A 3D lidar stands on top of a greenhouse robot's tower. This part holds it over a 3 mm steel shelf and helps to seal the hood round it.

Heights are from the shelf's top.
- Lidar: 103 mm across, 0.8 kg, with one central 1/4-20 thread, 7.2 mm deep, and two 4 mm locating holes 88.9 mm apart. The screw is 15.9 mm long.
- Its 4 mm lead leaves sideways, 6 mm above its base, and turns down through the hood's floor. It needs a 15 mm bend radius.
- The hood's floor is at 9 mm, with an 83 mm round opening. A 3 mm foam ring on it must be squeezed to 2 mm.
- The shelf has four M4 clearance holes, 4.5 mm across, on a 70 mm circle, reached from below. They stand 45° off the line of the lidar's locating holes. The shelf has no opening under the lidar's screw.
- The lidar's heading must survive removal and refitting.

Output is 30 a year.

It is a round part with two diameters, so I turn it from 6061 and anodise it.

The neck is 82 mm, which passes the hood's opening and leaves 4 mm of wall outside the M4 threads on their 70 mm circle. At 11 mm height it steps out to 100 mm; that shoulder squeezes the foam to 2 mm. The 100 mm top also leaves 3.5 mm of wall outside the locating pins.

The total height of 23 mm puts the lead 20 mm above the hood's floor, so its 15 mm bend fits.

One central screw can't hold a heading, so two 4 mm pins, pressed 6 mm deep, hold the lidar's heading on the pedestal. The screw sits in a 20 mm recess from below, under a 9.5 mm floor. That leaves 6.4 mm of thread in the lidar's 7.2 mm, without bottoming. The threads and pin holes are made in one jig.

The shelf covers the lidar's screw, so the pedestal comes off with the lidar. Its M4 screws have 0.25 mm of play each way in the shelf's holes; at 35 mm radius they alone would let the lidar turn by up to 0.4° either way. So two more 4 mm pins, 10 mm long and pressed 6 mm deep into the underside, hold the pedestal's heading on the shelf. They stand opposite each other on the 70 mm circle, midway between the threads and in line with the lidar's pins, and reach 4 mm down, right through the 3 mm shelf.

I ask the shelf's designer for two holes to take them, 70 mm apart, drilled and reamed to 4.05 mm in the same jig after painting. The pins then slide in and out by hand. Their play of 0.025 mm each way turns the lidar by 0.04° either way, so the heading keeps within 0.1°.

CAD program (CadQuery, mm):

```python
"""Lidar pedestal."""

import cadquery as cq

LEAD_IN = 0.5
GASKET_GAP = 2
HOOD_SILL = 9
LIDAR_SCREW_HOLE = 6.8
LIDAR_PINS = [(0, -44.45), (0, 44.45)]
LIDAR_PIN_D = 4
LIDAR_PIN_SUNK = 6
PEDESTAL_D, PEDESTAL_H, PEDESTAL_CIRCLE, PEDESTAL_RECESS, PEDESTAL_FLOOR = 100, 23, 70, 20, 9.5
PEDESTAL_NECK = 82
PEDESTAL_SHOULDER = HOOD_SILL + GASKET_GAP

neck = (
    cq.Workplane("XY")
    .circle(PEDESTAL_NECK / 2)
    .extrude(PEDESTAL_SHOULDER)
    .faces("<Z")
    .edges()
    .chamfer(LEAD_IN)
)
shelf = (
    cq.Workplane("XY", origin=(0, 0, PEDESTAL_SHOULDER))
    .circle(PEDESTAL_D / 2)
    .extrude(PEDESTAL_H - PEDESTAL_SHOULDER)
    .edges("%CIRCLE")
    .chamfer(LEAD_IN)
)

piece = (
    neck.union(shelf)
    .faces("<Z")
    .workplane(origin=(0, 0, 0))
    .cboreHole(LIDAR_SCREW_HOLE, PEDESTAL_RECESS, PEDESTAL_H - PEDESTAL_FLOOR)
)
piece = (
    piece.faces("<Z")
    .workplane(origin=(0, 0, 0))
    .polarArray(PEDESTAL_CIRCLE / 2, 45, 360, 4)
    .hole(4, 12)
)
piece = (
    piece.faces("<Z")
    .workplane(origin=(0, 0, 0))
    .polarArray(PEDESTAL_CIRCLE / 2, 90, 360, 2)
    .hole(LIDAR_PIN_D - 0.02, LIDAR_PIN_SUNK)  # the same pins, into the shelf
)
piece = (
    piece.faces(">Z")
    .workplane(origin=(0, 0, 0))
    .pushPoints(LIDAR_PINS)
    .hole(LIDAR_PIN_D - 0.02, LIDAR_PIN_SUNK)
)

result = piece
```
